This is the pressure body of a small air-driven rotary actuator (6.5 bar, 1,000 a year), 40 mm square and 22 long, between a front block and a flat rear cover. With z from its front face and x, y from the shaft axis (y up), it houses a vane sweeping a 32 mm chamber from z 10 to 22, a 10 mm hub sealed in the chamber floor by a 16 × 1.2 press-in ring over a 10 × 1.5 O-ring, a 35 × 1.5 O-ring in the rear face, M3 air ports on top at x ±6.75, z 17.5, and magnets sweeping radius 15.5 up to z 5.25, on 7 mm arms 60° either side of straight down from an 11 mm hub, turning ±45°. It holds 2 mm pins at (±4.25, 10.3) in the chamber floor, (±3.6, 8.9), (0, 16.5), (4.5, −17.6) in front and (±17.5, −11.5) behind, and M3 screws at (0, 9.3), (±4, 15), (±8.2, −16.3) in front and (±15.5, ±15.5) behind.

A seal has to slide on the chamber wall, so the whole chamber sits in this one block and its bore has no joint. I mill it from 6061 bar, fine bore the chamber true to the shaft hole, hard anodise it and polish the running faces.

The magnet room is 5.5 mm deep and 15.8 in radius, which leaves 4.5 mm of wall to the chamber. It follows the arms' sweep plus 8° at each end, so a wedge of metal stays at the top for the screw and pins there.

Corner reliefs 8.5 mm square and 15 long take off about 11 g. The wall there is 1.9 mm, with a hoop stress of 0.65 × 16/1.9 = 5.5 MPa. The 7 mm collar behind them takes the rear screws. The face O-ring's groove is 1.15 deep, for 23 % squeeze, and leaves a flat land inside it for the cover. The top also has two short C-slots, and each upper relief a shallow blind slit.

CAD program (build123d, mm):

```python
"""Vane housing."""

from math import cos, radians, tan
from build123d import *

SIDE, CORNER, EDGE, LEAD_IN = 40, 2, 0.3, 0.3
HALF = SIDE / 2
STOP_L = 20
VANE_L = 22
COVER_AT = STOP_L + VANE_L
RELIEF_FROM, RELIEF_L, RELIEF_R = 11.5, 15, 4
RELIEF_RUN_OUT = 1.3  # the collar's broken edge ends this far from a relief's wall
SLOT_D, SLOT_MOUTH, SLOT_SUNK = 4.2, 3.6, 1.3
TOP_SLOT_X, TOP_SLOT_L = 6.75, 14.6
TOP_SLOT_DRILLED, MOUTH_DEPTH = 12.5, 2.5
SLIT_W, SLIT_DEPTH, SLIT_FROM, SLIT_FLOOR = 5, 0.5, 11.3, 10.5
DRILL_POINT = 140
M3 = 3
M3_CORE = 2.5
FRONT_SCREWS = [(-4, 15), (4, 15), (8.2, -16.3), (-8.2, -16.3)]
FRONT_TAPPED = 6
FRONT_DRILLED = 7
REAR_PITCH = 31
REAR_SCREWS = [(x * REAR_PITCH / 2, y * REAR_PITCH / 2) for x, y in ((-1, 1), (1, 1), (1, -1), (-1, -1))]
PIN_D = 2
PIN_SPARE = 1
FRONT_DOWELS, REAR_DOWELS, DOWEL_L = [(0, 16.5), (4.5, -17.6)], [(-17.5, -11.5), (17.5, -11.5)], 8
DIVIDER_PINS, DIVIDER_PIN_L = [(-4.25, 10.3), (4.25, 10.3)], 16
BORE_D = 32
CHAMBER_L = 12
BORE_EDGE = 0.2  # the bore's lead-in; the seals' corners fill it, where a larger one would lead air round them
CHAMBER_AT = COVER_AT - CHAMBER_L
DOWEL_HOLE, DIVIDER_PIN_HOLE = DOWEL_L / 2 + PIN_SPARE, (DIVIDER_PIN_L - CHAMBER_L) / 2 + PIN_SPARE
SHAFT_GLAND_D = 12.6
SHAFT_GLAND_L = 1.8
SHAFT_HOLE_D = 10.3
SHOULDER_SEAT_D = 16
SHOULDER_SEAL_T = 1.2
FACE_GROOVE_BORE = 33.8
FACE_GROOVE_D = 38
FACE_GROOVE_DEPTH = 1.15
END_PLAY = 0.5
TRACK_DOWELS = [(-3.6, 8.9), (3.6, 8.9)]
TRACK_SCREW = (0, 9.3)
TRACK_TAPPED = 7
TRACK_DRILLED = 7.8
SWING = 90
PORT_AT, PORT_X = 37.5, TOP_SLOT_X
PORT_TAPPED = 4
MAGNET_D = 5
MAGNET_ANGLE = 60
ARM_W = 7
CARRIER_HUB_D = 11
CARRIER_GAP = 0.25
MAGNET_ROOM_R, MAGNET_ROOM_CORNER, OVERTRAVEL = 15.8, 3.2, 8  # the arms have room for so many degrees beyond each end
MAGNET_ROOM_DEPTH = MAGNET_D + 2 * CARRIER_GAP
SIDES = (-1, 1)
FROM_FACE = (Align.CENTER, Align.CENTER, Align.MAX)


def rear_face(z):
    """A face at z that looks to the rear."""
    return Plane.XY.offset(z)


def front_face(z):
    """A face at z that looks to the front; x is mirrored on it."""
    return Plane((0, 0, z), x_dir=(-1, 0, 0), z_dir=(0, 0, -1))


def from_front(spots):
    """The same spots as they lie on a face that looks to the front."""
    return [(-x, y) for x, y in spots]


def top_face(z):
    """The top of a block, with its origin at z."""
    return Plane((0, HALF, z), x_dir=(1, 0, 0), z_dir=(0, 1, 0))


def bore(face, spots, *steps, lead_in=0, point=False):
    """Sinks a stepped hole into a face at each spot. Steps are (diameter, depth), the widest first; the last may end in a drill's point."""
    with Locations(face), Locations(*spots):
        for diameter, depth in steps:
            Cylinder(diameter / 2, depth, align=FROM_FACE, mode=Mode.SUBTRACT)
        if lead_in:
            Cone(steps[0][0] / 2, steps[0][0] / 2 + lead_in, lead_in, align=FROM_FACE, mode=Mode.SUBTRACT)
        if point:
            with Locations((0, 0, -depth)):
                Cone(0, diameter / 2, diameter / 2 / tan(radians(DRILL_POINT / 2)), align=FROM_FACE, mode=Mode.SUBTRACT)


def block_outline():
    """The section that the three housings share."""
    with BuildSketch() as outline:
        Rectangle(SIDE, SIDE)
        chamfer(vertices(), CORNER)
    return outline.sketch


def block(length):
    with BuildPart() as body:
        extrude(block_outline(), length)
        chamfer(edges().filter_by(Plane.XY), EDGE)
    return body.part


def magnet_room_outline():
    """All that the magnets' arms and hub sweep. The wedge that is left at the top takes the screw at (0, 9.3) and the pins at
    (±3.6, 8.9), which hold the stop track inside the front block."""
    slope = radians(MAGNET_ANGLE + SWING / 2 + OVERTRAVEL - 90)
    apex = (ARM_W / 2 + CARRIER_GAP) / cos(slope)
    with BuildSketch() as outline:
        Circle(MAGNET_ROOM_R)
        Polygon((0, apex), (SIDE, apex + SIDE * tan(slope)), (-SIDE, apex + SIDE * tan(slope)), align=None, mode=Mode.SUBTRACT)
        fillet(vertices().group_by(Axis.Y)[-1], MAGNET_ROOM_CORNER)
        Circle(CARRIER_HUB_D / 2 + END_PLAY)
    return outline.sketch


def shaft_passage(chamber_face, wall):
    """The shaft's hole through an end wall of the chamber: the seat for the shoulder seal, then the O-ring's gland."""
    bore(chamber_face, [(0, 0)], (SHOULDER_SEAT_D, SHOULDER_SEAL_T), (SHAFT_HOLE_D, wall))
    bore(chamber_face.offset(-SHOULDER_SEAL_T), [(0, 0)], (SHAFT_GLAND_D, SHAFT_GLAND_L), lead_in=LEAD_IN)


floor, collar_edge = CHAMBER_AT - STOP_L, HALF - RELIEF_FROM - RELIEF_RUN_OUT
with BuildPart() as housing:
    add(block(VANE_L))
    # corner reliefs, with broken edges
    with BuildSketch():
        with GridLocations(SIDE + RELIEF_FROM, SIDE + RELIEF_FROM, 2, 2):
            RectangleRounded(SIDE - RELIEF_FROM, SIDE - RELIEF_FROM, RELIEF_R)
        with GridLocations(2 * RELIEF_FROM, SIDE, 2, 2):
            RegularPolygon(EDGE, 4)
        with GridLocations(SIDE, 2 * RELIEF_FROM, 2, 2):
            RegularPolygon(EDGE, 4)
    extrude(amount=RELIEF_L, mode=Mode.SUBTRACT)
    # the collar behind them, with broken edges too
    with BuildSketch(rear_face(RELIEF_L)):
        with GridLocations(SIDE, SIDE, 2, 2):
            Rectangle(2 * collar_edge, 2 * collar_edge)
    extrude(amount=EDGE, mode=Mode.SUBTRACT)
    with Locations((0, 0, RELIEF_L)):
        add(block(VANE_L - RELIEF_L))
    # vane chamber, the groove for the housing seal, shaft seal and ports
    bore(rear_face(VANE_L), [(0, 0)], (BORE_D, CHAMBER_L), lead_in=BORE_EDGE)
    with BuildSketch(rear_face(VANE_L)):
        Circle(FACE_GROOVE_D / 2)
        Circle(FACE_GROOVE_BORE / 2, mode=Mode.SUBTRACT)
    extrude(amount=-FACE_GROOVE_DEPTH, mode=Mode.SUBTRACT)
    shaft_passage(rear_face(floor), floor)
    bore(rear_face(floor), DIVIDER_PINS, (PIN_D, DIVIDER_PIN_HOLE), lead_in=LEAD_IN)
    bore(top_face(PORT_AT - STOP_L), [(side * PORT_X, 0) for side in SIDES], (M3, PORT_TAPPED), (M3_CORE, HALF / 2))
    # room for the magnet carrier
    extrude(magnet_room_outline(), MAGNET_ROOM_DEPTH, dir=(0, 0, 1), mode=Mode.SUBTRACT)
    # a slit in each upper relief
    with BuildSketch():
        with Locations((0, SLIT_FLOOR + SLIT_W / 2)), GridLocations(2 * SLIT_FROM + HALF, 0, 2, 1):
            SlotOverall(HALF, SLIT_W)
    extrude(amount=SLIT_DEPTH, mode=Mode.SUBTRACT)
    # the track's screw and dowels
    bore(front_face(0), [TRACK_SCREW], (M3, TRACK_TAPPED), (M3_CORE, TRACK_DRILLED))
    bore(front_face(0), TRACK_DOWELS, (PIN_D, DOWEL_HOLE), lead_in=LEAD_IN)
    # two C-slots in the top
    bore(front_face(0), [(side * TOP_SLOT_X, HALF - SLOT_SUNK) for side in SIDES], (SLOT_D, TOP_SLOT_DRILLED), point=True)
    with BuildSketch(top_face(0)):
        with GridLocations(2 * TOP_SLOT_X, 0, 2, 1):
            SlotOverall(2 * TOP_SLOT_L, SLOT_MOUTH, rotation=90)
    extrude(amount=-MOUTH_DEPTH, mode=Mode.SUBTRACT)
    # screws and dowels of both joints
    bore(front_face(0), FRONT_SCREWS, (M3, FRONT_TAPPED), (M3_CORE, FRONT_DRILLED))
    bore(front_face(0), from_front(FRONT_DOWELS), (PIN_D, DOWEL_HOLE), lead_in=LEAD_IN)
    bore(rear_face(VANE_L), REAR_SCREWS, (M3, VANE_L - RELIEF_L))
    bore(rear_face(VANE_L), REAR_DOWELS, (PIN_D, DOWEL_HOLE), lead_in=LEAD_IN)

result = housing.part
```
